Where a robot's mast comes through its plastic deck there is an open gap that rain must not enter. A collar round the mast covers it. z is up from the deck's top.

- Mast: 80 mm diameter, painted; three screw heads stand 2.75 mm out of it at z 8. For the O-ring, its top end tapers to 78.4 mm over 3 mm, and the two holes higher up are countersunk.
- Deck: 96 mm hole round the mast. The deck must take no load from the mast, which sways a little.
- Seals to be used: a foam ring 98 × 113 × 3 mm, squeezed to 2 mm on the deck, and an O-ring 80 × 2.5 mm on the mast.
- The collar goes on from above, stays put, and slides up again for service.
- It is in plain view, within reach of hands.

We need 150 a year.

Two seals are given, so the collar's work is to hold each at the right squeeze. It is turned from 6061 tube, which gives a true groove and bore, and painted.

Underneath, a recess 2 mm above the deck sets the foam. The outer rim ends 0.5 mm above the deck, so only foam touches it.

The bore is 80.4 mm. The O-ring's groove is 83.9 mm in diameter and 3.4 mm wide, so the 2.5 mm cord is squeezed by 0.55 mm. One M4 set screw holds the collar and pulls it 0.2 mm to one side; the squeeze then varies from 0.35 to 0.75 mm and never vanishes. The screw's hole opens behind both seals, so the screw carries a nylon patch, which seals its thread and locks it.

Below the groove the bore opens to 90.4 mm, which passes the screw heads with about 2.4 mm to spare and hides them. The outside is 120 mm across and 21.5 mm high, to cover the foam. The outer half of its top slopes down, so water runs off and no sharp corner meets a hand.

The model, in OpenSCAD:

```openscad
// Mast collar, with z up from the ground; the deck's top is at DECK_Z. Only its foam ring touches the deck, which so takes no load from the mast.

$fn = 192;
eps = 0.01;

SEAM = 0.5;  // between the collar's rim and the deck
DECK_Z = 535;
MAST_D = 80;
FOAM_SET = 2;
COLLAR_SIZE = [120, 22];
COLLAR_FOAM = [98, 113];
CORD_GROOVE = [1.95, 3.4];
CORD_Z = 553.5;
COLLAR_PLAY = 0.2;  // all round the mast; the set screw draws the collar that far aside

COLLAR_SCREW = [MAST_D / 2 + 20, 0, DECK_Z + 6];

r = COLLAR_SIZE[0] / 2;
top = DECK_Z + COLLAR_SIZE[1];
bore = MAST_D / 2 + COLLAR_PLAY;
recess = COLLAR_FOAM[1] / 2 + 0.5;
chamfer = 0.5;

// A hole that starts at the place and runs in towards the z axis.
module screw_hole(place, d, depth) {
    translate(place - [depth, 0, 0])
        rotate([0, 90, 0])
            cylinder(d = d, h = depth + eps);
}

module collar() {
    difference() {
        rotate_extrude()
            polygon([
                [recess, DECK_Z + SEAM],
                [r, DECK_Z + SEAM],
                [r, top - 9],
                [r - 11, top],
                [bore + chamfer, top],
                [bore, top - chamfer],
                [bore, top - 7],
                [bore + 5, top - 7],
                [bore + 5, DECK_Z + FOAM_SET],
                [recess, DECK_Z + FOAM_SET]
            ]);
        translate([0, 0, CORD_Z])
            cylinder(r = MAST_D / 2 + CORD_GROOVE[0], h = CORD_GROOVE[1], center = true);
        screw_hole(COLLAR_SCREW, 4, 18);
    }
}

collar();
```
